- Carries a feed tube, 4.5 mm outside, upright through the steel lid of a sterile culture vessel, and seals the lid's port.
- Port, from the lid's top face: a plain 8.4 mm hole through 16 mm of steel, with a recess 14 mm wide and 1.2 mm deep on top for a 10 x 1.5 mm O-ring.
- A side branch is welded to the tube, starting 14.5 mm above the lid. It must point outward and stay so when hoses are pulled.
- Room: 9.4 mm from the port's axis to the next fitting above the lid, and 9 mm to the glass below it. Both sides can be reached while the lid is off.
- Two per vessel, 600 a year.
- It bears 0.5 bar, broth, and steam at 121 °C.

A fitting screwed into the lid would stop at whatever angle its thread gave, and the branch might then point at a neighbour. So this one drops through the plain hole, is turned until the branch points outward, and is locked by an M8 nut from below.

It is turned from 316L, which withstands broth and steam and welds to a tube of the same steel. The 4.6 mm bore gives that tube 0.1 mm of play for welding.

The 16 mm flange covers the 14 mm recess and lands on steel, so the O-ring is always squeezed from 1.5 to 1.2 mm, or 20%. A hexagon 12 mm across flats takes a spanner that holds the angle while the nut is tightened. It ends at 9 mm, 5.5 mm short of the branch, which leaves room to weld.

The thread starts 2 mm inside the lid, so the nut can clamp fully. At 2 N m it pulls with 2 / (0.2 x 0.008) = 1,250 N. The thread's root round the bore has 16.2 mm², which gives 77 MPa.

CAD program (build123d, mm):

```python
"""Feed body."""

from build123d import *

LID_D = 160
LID_T = 16
FITTING_D, FITTING_FLANGE, FITTING_AF, FITTING_H = 16, 2, 12, 9
FEED_D = 4.5
FEED_THREAD = (8, 1.25, -LID_T - 8.5, -LID_T + 2)  # a nut under the lid locks each feed with its branch turned outward
FEED_BODY = [(FEED_THREAD[0], FEED_THREAD[2], 0.7), (FEED_THREAD[0], 0), (FITTING_D, 0), (FITTING_D, FITTING_H)]
FEED_HOLE = FEED_D + 0.1
CUT = Mode.SUBTRACT


def contour(points):
    """The (radius, z) corners of a turned outline, with its chamfers."""
    ends = [(points[0][0] + 1, points[0][1]), *points, (points[-1][0] + 1, points[-1][1])]
    out = []
    for before, (d, z, *edge), after in zip(ends, ends[1:], ends[2:]):
        for other in (before, after) if edge else [None]:
            if other is None:
                out.append((d / 2, z))
            elif other[1] == z:
                out.append((d / 2 + edge[0] * (-1 if other not in points or other[0] < d else 1), z))
            else:
                out.append((d / 2, z + edge[0] * (1 if other[1] > z else -1)))
    return out


def bore_contour(points):
    """The same for a bore, whose chamfers open outward."""
    return [(-r, z) for r, z in contour([(-d, *rest) for d, *rest in points])]


def section(outline, bore=None, grooves=()):
    """Half the section of a turned piece, in the XZ plane."""
    outside = contour(outline)
    inside = bore_contour(bore) if bore else [(0, outside[0][1]), (0, outside[-1][1])]
    with BuildSketch(Plane.XZ) as half:
        Polygon(*outside, *inside[::-1], align=None)
        for d, z0, z1 in grooves:
            with Locations((d / 2, z0)):
                Rectangle(LID_D, z1 - z0, align=Align.MIN, mode=CUT)
    return half.sketch


def flats(af, z0, z1):
    """What is milled away to leave a hexagon."""
    with BuildSketch(Plane.XY.offset(z0)) as waste:
        Circle(af)
        RegularPolygon(af / 2, 6, major_radius=False, mode=CUT)
    return Solid.extrude(waste.face().moved(Pos(0, 0, z0 - waste.face().center().Z)), (0, 0, z1 - z0))


with BuildPart() as body:
    revolve(section(FEED_BODY), Axis.Z)
    add(flats(FITTING_AF, FITTING_FLANGE, FITTING_H), mode=CUT)
    Hole(FEED_HOLE / 2)

result = body.part
```
